- This part joins a 1.5 kg hot-plate lid to its hinge pin and swings with it through 105°, 87,500 times.
- All positions are from the pin's axis, with the lid shut.
- Lid: its rear face is 15 mm ahead, with two M5 threads 20 mm apart and 16 mm up.
- Pin: fixed, 5.95 mm in diameter. Bronze friction washers of 14 mm diameter sit on it, their inner faces 66 mm apart. Nuts press each one inwards with 530 N.
- Fixed block between the washers: 45 mm wide, rounded to 7 mm radius about the axis.
- Stop on that block: two flat faces, 15.5 to 22.5 mm either side of the middle. The fork meets them at 105°, on a plane that lies 7 mm ahead of the axis when shut.
- Balance spring: 9.1 mm outer radius. Its upper leg points at the lid and pushes up with 0.9 N m.
- Worst load: 17 N rearward on the open lid, 190 mm from the axis.
- Temperature: about 120 °C.
- Yearly need: 300, with no tooling budget.

Two ears on the pin and a bridge on the lid do the whole job, so the fork is one piece, milled from 6061-T6. At 300 a year that needs no mould, and the metal stands 120 °C. Hard anodising gives the bronze washers and the stop a wear-resistant face.

- **Ears:** 66 mm over the outside and 46 mm between, so each is 10 mm thick and clears the block by 0.5 mm. The nuts' 530 N therefore clamps the fork and does not jam it on the block. The ear ends have a 7 mm radius, which backs the washers right to their edge.
- **Bridge thickness:** 8 mm, which fills the space from the lid at 15 mm to the stop plane at 7 mm. Its rear face is thus the stop face.
- **Bridge height:** the underside is 9.1 mm above the axis, where the spring leg bears. The top is at 23 mm, which leaves at least 1.3 mm round the 11.2 mm countersinks.
- **Corners:** 3 mm radius under the bridge, for a cutter working from front or rear.

CAD program (OpenSCAD, mm):

```openscad
// Hinge fork.

$fn = 96;

CLEAR = 5.5;  // clearance hole for M5
COUNTERSINK = 11.2;  // countersink for ISO 10642 M5
HINGE_OUT = 15;
KNUCKLE_R = 7;
BORE = 6;
FORK_W = 66;
FORK_GAP = 46;
FORK_H = 23;
FORK_R = 3;
HINGE_PITCH = 20;
HINGE_SCREW_Z = 16;
WIRE = 2.2;
COIL_R = 8;
COIL_OUT = COIL_R + WIRE / 2;
eps = 0.01;

HINGE_X = [-HINGE_PITCH / 2, HINGE_PITCH / 2];

low = COIL_OUT;  // the bridge bears on the spring's upper leg
high = FORK_H;
under = -135;  // where the ears' flanks leave the knuckle
rear = 20;

// The height at y of the line that touches the knuckle at this angle.
function tangent(angle, y) = (KNUCKLE_R - y * cos(angle)) / sin(angle);

module profile() {
    difference() {
        hull() {
            circle(KNUCKLE_R);
            polygon([
                [-HINGE_OUT, high],
                [-HINGE_OUT, tangent(under, -HINGE_OUT)],
                [tangent(90 - rear, high), high]
            ]);
        }
        circle(BORE / 2);
    }
}

module countersunk_hole() {
    translate([0, 0, -eps]) {
        cylinder(h = HINGE_OUT - KNUCKLE_R + 2 * eps, r = CLEAR / 2);
        cylinder(h = COUNTERSINK / 2 + eps, r1 = COUNTERSINK / 2 + eps, r2 = 0);
    }
}

difference() {
    rotate([90, 0, 90])
        linear_extrude(FORK_W, center = true)
            profile();

    // gap between the ears
    translate([-FORK_GAP / 2, -KNUCKLE_R, -high])
        cube([FORK_GAP, 2 * KNUCKLE_R + eps, 2 * high + eps]);

    // opening under the bridge
    rotate([90, 0, 0])
        linear_extrude(2 * (HINGE_OUT + eps), center = true)
            translate([0, low - high / 2])
                offset(r = FORK_R)
                    square([FORK_GAP - 2 * FORK_R, high - 2 * FORK_R], center = true);

    for (x = HINGE_X)
        translate([x, -KNUCKLE_R, HINGE_SCREW_Z])
            rotate([90, 0, 0])
                countersunk_hole();
}
```
